Lead gas from two inlets down into a vacuum pump's first stage. Datum: the top inlet's axis at the stator's flat top; y rearward, z up.

- Stator: slot x ±24, y −52 to −17; M6 threads at x ±69, y −49.5 and −18. It ends at y −9; the part behind is level with it but must carry nothing. A cooling plate ends at y −60.5.
- Top inlet: ISO-F63 face at z 53, four M8 on a 110 circle, at 45°.
- Rear inlet pipe: face at y 67, axis at z 26.5. Its spigot is 37.92 across and 3 long, its O-ring 41 inside; M5 bolts at x ±27, 16 above and below the axis.
- Exhaust bracket: M5 thread at x −44, z 11, on a face at y 59.

The top piping pulls 100 N sideways at z 104. About 70 °C; 1,500 a year.

The slot's middle lies 34.5 mm in front of the inlet's axis, so the gas has to step forward on its way down. A 70 mm bowl under the top flange goes down to z 6; its floor is 6 mm thick over the stator and 5 mm behind it. The slot's outline is cut up to z 43 and opens into the bowl's side, and a 38 mm bore joins it from the rear.

Such a flanged body suits a casting. At this volume a gravity die pays, and the inside is milled out of the solid. The die parts on the middle plane, with 2° draft and 2 mm of stock on the three joint faces. The bowl's side walls are about 6 mm.

The foot is 12 mm thick under its four M6 screws. The sideways pull is hardest on them when it points to the rear: 100 × 104 / 40.5 = 257 N on the front pair, which is little for M6. A groove for a 2 mm cord surrounds the slot. Behind y −9 the underside is milled 1 mm higher, so the manifold seats on the stator alone.

The part in CadQuery (millimetres):

```python
"""Manifold."""

import math
import cadquery as cq

CASE_W = 230
SIDE = CASE_W / 2
DIE_DRAFT = 2
DIE_STOCK = 2
SEAT_STOCK = 1.5
CAST_R = 3
SEAT_D = {6: 12, 8: 16}  # seats under screw heads
PUMP_Y, PUMP_Z = 156, 134
STAGE_W = (5, 8, 12, 19, 56)  # exhaust stage first; the inlet stage sweeps 0.34 L a turn, and the next one sets the torque of a pump-down
WALL_W = (15, 14, 14, 14, 41)  # the wall in front of each stage; the last holds the overflow valve
STATOR_L = sum(STAGE_W) + sum(WALL_W)
INLET_PORT = (-24, 24, 155, 190)
INLET_R = 8.5
BODY_Z = 58
END_FLANGE = 18
RIB_X = 77
RIB_Y = (87.5, 157.5)
GROOVES = {2: (2.7, 1.5), 2.5: (3.3, 1.9), 3: (4, 2.3)}  # cord: width and depth
ISO_TAP = (8, 16)
STUB_TAP = (5, 11)
COLD_PLATE_L = 146.5
KF = {16: (30, 17.2, 18), 25: (40, 26.2, 28), 50: (75, 52.2, 55), 63: (130, 70, 73)}  # ISO 2861 and ISO 1609: outside, recess, O-ring's bore
INLET_Y = 363
ISO_Z = 245
ISO_PCD = 110
FOOT_SCREW_X, MANIFOLD_FOOT = 69, 12
MANIFOLD_SCREWS = [(x, y) for x in (-FOOT_SCREW_X, FOOT_SCREW_X) for y in (RIB_Y[1], STATOR_L - END_FLANGE / 2)]
MANIFOLD_SEAL = (-29, 29, 151, 194)
STUB_X = 0
STUB_Z = 218.5
STUB_Y = 430
STUB_SCREWS = [(x, z) for x in (-27, 27) for z in (-16, 16)]
STUB_PORT = 38
PILOT_EDGE = 0.5
STAY_Y = 422
STAY_SCREW_X = -44
OUTLET_Z = 203
PITCH = {3: 0.5, 4: 0.7, 5: 0.8, 6: 1, 8: 1.25, 10: 1.5}
CLEAR = {3: 3.4, 4: 4.5, 5: 5.5, 6: 6.6, 8: 9}
DRILL_POINT = math.tan(math.radians(90 - 140 / 2))


def polar(radius, degrees):
    return radius * math.cos(math.radians(degrees)), radius * math.sin(math.radians(degrees))


def slope(degrees):
    return math.tan(math.radians(degrees))


def bolt_circle(d, count, start=0):
    return [polar(d / 2, start + 360 * k / count) for k in range(count)]


def corner(before, point, after, radius):
    """Start, middle and end of the arc that rounds a corner."""
    before, point, after = (cq.Vector(*p[:2]) for p in (before, point, after))
    a, b = (before - point).normalized(), (after - point).normalized()
    half = a.getAngle(b) / 2
    reach = radius / math.tan(half)
    arc = point + a * reach, point + (a + b).normalized() * (radius / math.sin(half) - radius), point + b * reach
    return [(p.x, p.y) for p in arc]


def outline(workplane, *points):
    """A closed outline through (u, v) or (u, v, corner radius); the first corner is sharp."""
    drawn = workplane.moveTo(*points[0])
    for before, point, after in zip(points, points[1:], points[2:] + points[:1]):
        if len(point) > 2:
            start, middle, end = corner(before, point, after, point[2])
            drawn = drawn.lineTo(*start).threePointArc(middle, end)
        else:
            drawn = drawn.lineTo(*point)
    return drawn.close()


def level(z):
    return cq.Workplane("XY", origin=(0, 0, z))


def block(sizes, r, start, end):
    """An upright block with rounded corners."""
    u0, u1, v0, v1 = sizes
    return level(start).center((u0 + u1) / 2, (v0 + v1) / 2).rect(u1 - u0, v1 - v0).extrude(end - start).edges("|Z").fillet(r)


def turned(point, way, *profile):
    """Revolves a half section of (radius, depth) about the line that runs from the point along way."""
    across = cq.Vector(1, 0, 0)
    plane = cq.Plane(origin=point, xDir=across, normal=across.cross(cq.Vector(*way)))
    return cq.Workplane(plane).polyline(profile).close().revolve(360, (0, 0, 0), (0, 1, 0))


def tap_drill(m):
    return round(m - PITCH[m], 1)


def tap(m, depth, point, way):
    """Blind tapped hole: the thread at its major diameter, the core hole three pitches deeper."""
    core, floor = tap_drill(m) / 2, depth + 3 * PITCH[m]
    return turned(point, way, (0, 0), (m / 2, 0), (m / 2, depth), (core, depth), (core, floor), (0, floor + core * DRILL_POINT))


def grown(sizes, by):
    u0, u1, v0, v1 = sizes
    return u0 - by, u1 + by, v0 - by, v1 + by


LOOP_R = 7  # corners of the O-rings that lie in a rectangle


def loop_groove(sizes):
    """Groove for a 2 mm cord round a rectangle, in the bottom face."""
    wide, deep = GROOVES[2]
    return block(grown(sizes, wide / 2), LOOP_R + wide / 2, 0, deep).cut(block(grown(sizes, -wide / 2), LOOP_R - wide / 2, 0, deep))


ISO_BOLTS = bolt_circle(ISO_PCD, 4, 45)
ON_STATOR = PUMP_Y - INLET_Y
MANIFOLD_H, MANIFOLD_STUB, MANIFOLD_STAY = (z - PUMP_Z - BODY_Z for z in (ISO_Z, STUB_Z, OUTLET_Z))
MANIFOLD_FRONT, MANIFOLD_HEEL, MANIFOLD_EAR, MANIFOLD_REAR = COLD_PLATE_L + 0.5 + ON_STATOR, STATOR_L + ON_STATOR, STAY_Y - INLET_Y, STUB_Y - INLET_Y
MANIFOLD_X, STUB_PAD_X, BOWL_FLOOR, THROAT_TOP, HEEL_RELIEF, ISO_PROUD = 52, 36, 6, 43, 1, 1


def manifold_casting():
    """Parted on its middle plane: throat, bowl, branch and rear wall stand between the foot and the top flange."""
    draft, wide, iso_r = slope(DIE_DRAFT), RIB_X + 5, KF[63][0] / 2
    low, top, back = -DIE_STOCK, MANIFOLD_H + DIE_STOCK, MANIFOLD_REAR + DIE_STOCK
    foot, flange, wall = MANIFOLD_FOOT + SEAT_STOCK, MANIFOLD_H - 15, MANIFOLD_REAR - 16

    def deck(under, over):
        return [(0, under - wide * draft), (wide, under), (wide, over), (0, over + wide * draft)]

    rear = [(MANIFOLD_X, back, 2), (0, back + MANIFOLD_X * draft)]
    heel = (MANIFOLD_X, MANIFOLD_HEEL + (RIB_X - MANIFOLD_X) * draft, 5)
    lower = outline(level(low - 5), (0, MANIFOLD_FRONT), (RIB_X, MANIFOLD_FRONT + RIB_X * draft, 6), (RIB_X, MANIFOLD_HEEL, 6), heel, *rear).extrude(MANIFOLD_STUB - low + 5)
    upper = outline(level(MANIFOLD_STUB), (0, 0), (MANIFOLD_X, 0), *rear).extrude(top + 5 - MANIFOLD_STUB)
    plan = (
        lower.union(upper)
        .mirror("YZ", union=True)
        .union(level(MANIFOLD_STUB).circle(iso_r).extrude(top + 5 - MANIFOLD_STUB))
    )

    column = outline(
        level(0),
        (0, MANIFOLD_FRONT + 2),
        (30, MANIFOLD_FRONT + 2 + 30 * draft, 12),
        (41, -8, 40),
        (41, 14, 25),
        (26, 34, 10),
        (26, wall - 1, 5),
        (wide, wall + 1),
        (wide, back + 5),
        (0, back + 5),
    ).extrude(MANIFOLD_H)

    # inside corners between the column and the two decks
    front, behind = -iso_r - 4, back + 4
    on_foot = cq.selectors.BoxSelector((1, front, foot - 0.5), (wide - 1, behind, foot + wide * draft + 0.5))
    under_flange = cq.selectors.BoxSelector((1, front, flange - wide * draft - 0.5), (wide - 1, behind, flange + 0.5))
    return (
        cq.Workplane("XZ", origin=(0, -iso_r - 5, 0))
        .polyline(deck(low, foot)).close()
        .polyline(deck(flange, top)).close()
        .extrude(-(back + iso_r + 10))
        .union(column)
        .edges(on_foot + under_flange)
        .fillet(CAST_R)
        .mirror("YZ", union=True)
        .intersect(plan)
    )


outside, recess, _ = KF[63]
seal = (*MANIFOLD_SEAL[:2], *(y + ON_STATOR for y in MANIFOLD_SEAL[2:]))
port = (*INLET_PORT[:2], *(y + ON_STATOR for y in INLET_PORT[2:]))
screws = [(x, y + ON_STATOR) for x, y in MANIFOLD_SCREWS]
seat_r = SEAT_D[6] / 2

machined = (
    cq.Workplane("YZ", origin=(-SIDE, 0, 0))
    .polyline([(-SIDE, 0), (MANIFOLD_HEEL, 0), (MANIFOLD_HEEL, HEEL_RELIEF), (MANIFOLD_REAR, HEEL_RELIEF), (MANIFOLD_REAR, MANIFOLD_H), (-SIDE, MANIFOLD_H)])
    .close()
    .extrude(2 * SIDE)
)
iso_face = level(MANIFOLD_H - ISO_PROUD).circle(outside).circle((outside + 1) / 2).extrude(ISO_PROUD)
ears = (
    level(0)
    .pushPoints([(s * (STUB_PAD_X + SIDE) / 2, (MANIFOLD_EAR + MANIFOLD_REAR) / 2) for s in (-1, 1)])
    .rect(SIDE - STUB_PAD_X, MANIFOLD_REAR - MANIFOLD_EAR)
    .extrude(MANIFOLD_H)
)
bowl = level(BOWL_FLOOR).circle(recess / 2).extrude(MANIFOLD_H - BOWL_FLOOR)
branch = turned(
    (STUB_X, MANIFOLD_REAR, MANIFOLD_STUB),
    (0, -1, 0),
    (0, 0),
    (STUB_PORT / 2 + PILOT_EDGE * slope(30), 0),
    (STUB_PORT / 2, PILOT_EDGE),
    (STUB_PORT / 2, MANIFOLD_REAR),
    (0, MANIFOLD_REAR),
)
# seats for the screw heads, each open toward its side
seats = (
    level(MANIFOLD_FOOT)
    .pushPoints([(x + math.copysign(seat_r, x), y) for x, y in screws])
    .slot2D(4 * seat_r, 2 * seat_r)
    .extrude(MANIFOLD_STUB - MANIFOLD_FOOT)
)
screw_holes = level(0).pushPoints(screws).circle(CLEAR[6] / 2).extrude(MANIFOLD_FOOT)

manifold = (
    manifold_casting()
    .intersect(machined)
    .cut(iso_face)
    .cut(ears)
    .cut(bowl)
    .cut(block(port, INLET_R, 0, THROAT_TOP))
    .cut(branch)
    .cut(loop_groove(seal))
    .cut(seats)
    .cut(screw_holes)
)
for x, y in ISO_BOLTS:
    manifold = manifold.cut(tap(*ISO_TAP, (x, y, MANIFOLD_H), (0, 0, -1)))
for point in [*((STUB_X + x, MANIFOLD_REAR, MANIFOLD_STUB + z) for x, z in STUB_SCREWS), (STAY_SCREW_X, MANIFOLD_EAR, MANIFOLD_STAY)]:
    manifold = manifold.cut(tap(*STUB_TAP, point, (0, -1, 0)))

result = manifold
```
